Between a gearbox's input housing and the motor's adapter plate we need a connecting piece that also holds the input oil seal. The datum is the input housing's front face; count towards the motor.

The input housing has a 70 mm spigot, 15 mm long, with an O-ring at 8 mm. The adapter's rear face lies at 55 mm and has a 70 mm bore for centring. Four M5 screws on an 84 mm circle run from the adapter into threads in the housing and hold all three together.

The shaft's seal track is 28 mm in diameter; the seal is 28 x 40 x 7, its air side at 38 mm. A 46 mm clamp collar turns from 55 mm onward. The 7 kg motor has its centre about 170 mm out and reacts 4 N m. The input housing is 108 mm across. 300 a year.

The motor's weight bends the joint by only 70 N x 0.17 m = 12 N m, so concentricity and sealing shape this piece, and strength does not. It is turned from aluminium 6061-T6 bar.

At the rear a 70 mm bore slips over the housing's spigot, with a 0.7 mm lead-in that eases the O-ring in. At the front a 69.97 mm spigot, 1.5 mm long, centres the adapter. The motor is then in line with the gearbox by round fits alone.

The seal sits in a 40 mm bore, pressed from the rear against a 2 mm lip at 38 mm. The lip's 34 mm opening clears the shaft by 3 mm. In front of it the bore opens to 60 mm, clear of the clamp collar.

Four 5.5 mm holes run the full 55 mm for the long screws, with over 4 mm of wall to the 70 mm bore. The outside is 108 mm, as the housing, and steps down to 101 mm.

The part in CadQuery (millimetres):

```python
"""Neck. Z runs towards the motor from the gearbox's centre; the input housing's front face, from which the brief counts, lies at z = 70."""

import math
import cadquery as cq

FIT = 0.03
LEAD_IN = 0.7
LEAD_IN_DEEP = LEAD_IN / math.tan(math.radians(30))
BOX_CIRCLE = 84
COVER_D = 108
SEAM, NECK_STEP, NECK_D, NECK_END = 70, 97, 101, 125
IN_SEAL = (28, 40, 7)
IN_SEAL_AT = 108
IN_SPIGOT = 70
NECK_BORE = 60
CLEAR = {4: (4.5, 7.5), 5: (5.5, 9), 6: (6.6, 11)}  # clearance hole and counterbore


def chamfered(section):
    """A half section of (diameter, z) corners; a third figure is the chamfer at that corner."""
    points = []
    for before, (d, z, *size), after in zip(section[-1:] + section, section, section[1:] + section):
        for other in (before, after) if size else ():
            way = cq.Vector((other[0] - d) / 2, other[1] - z).normalized() * size[0]
            points.append((d + 2 * way.x, z + way.y))
        points += [] if size else [(d, z)]
    return points


def turned(section):
    return (
        cq.Workplane("XZ")
        .polyline([(d / 2, z) for d, z in chamfered(section)])
        .close()
        .revolve(360, (0, 0), (0, 1))
    )


def circle_of(d, count, start=0):
    return [(d / 2 * math.cos(a), d / 2 * math.sin(a)) for a in (math.radians(start + 360 * k / count) for k in range(count))]


NECK_SCREWS = circle_of(BOX_CIRCLE, 4)
NECK_OUTSIDE = [(COVER_D, SEAM, 0.5), (COVER_D, NECK_STEP, 0.5), (NECK_D, NECK_STEP), (NECK_D, NECK_END, 0.3), (IN_SPIGOT - FIT, NECK_END), (IN_SPIGOT - FIT, NECK_END + 1.5, 0.3)]
NECK_INSIDE = [(NECK_BORE, NECK_END + 1.5, 0.3), (NECK_BORE, IN_SEAL_AT + 2), (IN_SEAL[1] - 6, IN_SEAL_AT + 2), (IN_SEAL[1] - 6, IN_SEAL_AT), (IN_SEAL[1], IN_SEAL_AT),
               (IN_SEAL[1], IN_SEAL_AT - IN_SEAL[2] - 1, 0.5), (IN_SPIGOT, IN_SEAL_AT - IN_SEAL[2] - 1), (IN_SPIGOT, SEAM + LEAD_IN_DEEP), (IN_SPIGOT + 2 * LEAD_IN, SEAM)]

neck = (
    turned(NECK_OUTSIDE + NECK_INSIDE)
    .copyWorkplane(cq.Workplane("XY", origin=(0, 0, NECK_END)))
    .pushPoints(NECK_SCREWS)
    .hole(CLEAR[5][0], NECK_END - SEAM)
)

result = neck
```
